This part slides a tilting camera head sideways by ±30. One a year. Sizes in mm from the front guide rod and mid-travel.

- Guide rods, 3 diameter: the second 21.5 behind, level.
- M3 drive screw: 9.5 behind, 29 up, 15 N at most. An 8 mm coupling covers it from 49 right.
- Head: 32 wide, tilting 8.5 behind, 53 up. Right: 8 mm trunnion. Left: servo 23 × 12.2, ear holes 28 apart, seat 25.5 from the middle.
- End stops: ±55, from 7 below to 9 above the rods.
- Frame: 6.5 ahead and 29.5 behind, up to 9 above the rods.
- Limit switches: lever bumps at ±55.3, 13.5 up, 10.1 ahead; they trip when pushed back to 8.0 ahead, wanted 3 before the stops.
- A flat cable, 16 wide, drops between the rods, clear of the screw.

Stops at ±55 mm and a travel of ±30 mm fix the base at 50 mm long. That length resists the screw, which pushes 29 mm above the rods: 15 × 29 / 50 = 9 N at the ends of the bore, too little to jam it.

The front rod guides in a bore reamed to 3.2 mm. The rear one runs in a slot 1 mm longer than it is high, so the rods cannot bind if their spacing is slightly off.

Two uprights, 4 mm thick and 40 mm apart inside, carry the head. The left one holds the servo and a brass M3 insert as the nut. The right one has the trunnion's 8.3 mm hole, and a 9.6 mm hole that passes over the coupling.

Ramped cams push the switch levers from the side, so running on to the stop cannot crush them. The cable drops through an opening in the base, and a sleeve covers the screw beside it. A shape this varied suits printing, in PETG on its base with supports.

The part in FreeCAD (millimetres):

```python
"""Carriage. x runs right from mid-travel, y back, z up; the front guide rod lies at y 55.5, z 175."""

from math import cos, radians, sin

import FreeCAD as App
import Part
from FreeCAD import Vector

UP = Vector(0, 0, 1)
RIGHT = Vector(1, 0, 0)
PILOT_SMALL = 1.65
PLAY = 0.3
LEAD_IN = 0.4
PLATE = 4
INSERT_HOLE = 4
SWITCH = (12.8, 5.8, 6.5)
SWITCH_CAM = 2.8
MICRO, MICRO_AXIS, MICRO_HOLES, MICRO_HORN = (23, 12.2), 6, 28, (9.5, 11.5)  # 9 g servo
POST_PAD_X = 55
PORTAL_Z, PORTAL_Y, PORTAL_BAR = (168, 184), (43, 88), 6
GUIDE_D = 3
GUIDE_Y = (55.5, 77)
GUIDE_Z = 175
LEAD_SCREW = (65, 204)
SLIDE_RANGE = 30
COUPLER_D = 8
UPRIGHT_X, TILT_AXIS = 20, (64, 228)
SLIDE_SWITCH_AT, CAM_RAMP = (60.5, 51, 188.5), (27.5, 31.5)  # the carriage's cams trip the switches 3 before its hard stops
BOX_HALF = 16
TRUNNION = 8


def toward(point, length, angle):
    return point[0] + length * cos(radians(angle)), point[1] + length * sin(radians(angle))


def block(x, y, z):
    """A box between three pairs of limits."""
    return Part.makeBox(*(abs(b - a) for a, b in (x, y, z)), Vector(min(x), min(y), min(z)))


def blocks(x, y, z):
    """The same on the right and on the left."""
    return [block((s * x[0], s * x[1]), y, z) for s in (1, -1)]


def rod(x, y, z, d, length):
    """A cylinder along x, from x to the right."""
    return Part.makeCylinder(d / 2, length, Vector(x, y, z), RIGHT)


def socket_hole(x, y, z, d, depth):
    """A hole with a lead-in."""
    lead_in = Part.makeCone(d / 2 + LEAD_IN, d / 2, LEAD_IN, Vector(x, y, z), RIGHT)
    return [rod(x, y, z, d, depth), lead_in]


def outline(points):
    return Part.Face(Part.makePolygon([*points, points[0]]))


def plate(x, points, thickness):
    """A plate with its outline in y and z, from x to the right."""
    return outline([Vector(x, u, v) for u, v in points]).extrude(RIGHT * thickness)


def micro_servo_window(x, y, z, depth):
    """The window and the two pilot holes for a 9 g servo."""
    middle = y + MICRO[0] / 2 - MICRO_AXIS
    long, wide = MICRO[0] + 0.4, MICRO[1] + 0.4
    window = block((x, x + depth), (middle - long / 2, middle + long / 2), (z - wide / 2, z + wide / 2))
    pilots = [rod(x - 2.5, middle + s * MICRO_HOLES / 2, z, PILOT_SMALL, 2.5 + depth) for s in (1, -1)]
    return [window, *pilots]


CARRIAGE_END = POST_PAD_X - SLIDE_RANGE  # its base meets the portal's end blocks

half, front, rear = UPRIGHT_X + PLATE, PORTAL_Y[0] + PORTAL_BAR + 1, GUIDE_Y[1] + 4.5
(y, z), low, end = TILT_AXIS, PORTAL_Z[0] + 2, CARRIAGE_END
stem = [(front, low), (rear, low), (rear, PORTAL_Z[1]), (y + 8, PORTAL_Z[1] + 8)]
toe = [(y - 6, PORTAL_Z[1] + 14), (front, PORTAL_Z[1] + 6)]

base = block((-end, end), (front, rear), (low, PORTAL_Z[1] - 3))
base = base.cut(block((-12, 12), (GUIDE_Y[0] + 3.2, GUIDE_Y[1] - 4), PORTAL_Z))  # the camera cable's way
right = plate(UPRIGHT_X, [*stem, (y + 8, z + 4), (y + 4, z + 8), (y - 4, z + 8), (y - 8, z + 4), (y - 8, z - 10), *toe], PLATE)
left = plate(-half, [*stem, (y + 8, z - 26), (y + 23, z - 9), (y + 23, z + 9), (y - 12, z + 9), (y - 12, z - 9), (y - 6, z - 17), *toe], PLATE)
pad = -BOX_HALF - MICRO_HORN[0]
servo_pad = outline([Vector(u, y - 12, v) for u, v in [(-half, z - 11), (pad, z - 9), (pad, z + 9), (-half, z + 9)]]).extrude(Vector(0, 35, 0))

_, switch_y, switch_z = SLIDE_SWITCH_AT
face, tip = switch_y - SWITCH_CAM, PORTAL_Y[0] + 0.5
cam = [(UPRIGHT_X, front + 2), (UPRIGHT_X, tip), (CAM_RAMP[1], tip), (CAM_RAMP[1], tip + 1.4), (CAM_RAMP[0], face), (half - 1.5, face), (half - 1.5, front + 2)]
cams = [outline([Vector(s * u, v, switch_z - 1.5) for u, v in cam]).extrude(UP * 3) for s in (1, -1)]

# keeps the camera's cable off the lead screw
guard = plate(-8, [(GUIDE_Y[1] - 4, PORTAL_Z[1] - 3), (rear, PORTAL_Z[1] - 3), toward(LEAD_SCREW, 3.5, 20), toward(LEAD_SCREW, 3.5, 200)], 16)
guard = guard.fuse(rod(-8, *LEAD_SCREW, 7.6, 16)).cut(rod(-8, *LEAD_SCREW, 4, 16))

# a slot on the second rod, so that the two cannot bind
r = (GUIDE_D + PLAY) / 2
y0, y1 = GUIDE_Y[1] - 0.5, GUIDE_Y[1] + 0.5
a, b = Vector(-end, y0, GUIDE_Z + r), Vector(-end, y1, GUIDE_Z + r)
c, d = Vector(-end, y1, GUIDE_Z - r), Vector(-end, y0, GUIDE_Z - r)
slot = Part.Wire([
    Part.LineSegment(a, b).toShape(),
    Part.Arc(b, Vector(-end, y1 + r, GUIDE_Z), c).toShape(),
    Part.LineSegment(c, d).toShape(),
    Part.Arc(d, Vector(-end, y0 - r, GUIDE_Z), a).toShape(),
])

part = base.multiFuse([right, left, servo_pad, *cams, guard]).removeSplitter()
for tool in [
    *micro_servo_window(pad, y, z, -pad - UPRIGHT_X),
    *socket_hole(UPRIGHT_X, y, z, TRUNNION + PLAY, PLATE),
    *blocks((half - 1, half), (front, switch_y + SWITCH[2] + 1), (PORTAL_Z[1], switch_z + 4)),
    rod(UPRIGHT_X, *LEAD_SCREW, COUPLER_D + 1.6, PLATE),
    rod(-half, *LEAD_SCREW, INSERT_HOLE, PLATE),
    rod(-end, GUIDE_Y[0], GUIDE_Z, GUIDE_D + 0.2, 2 * end),
    Part.Face(slot).extrude(RIGHT * 2 * end),
]:
    part = part.cut(tool)

result = part.removeSplitter()
Part.show(result)
```
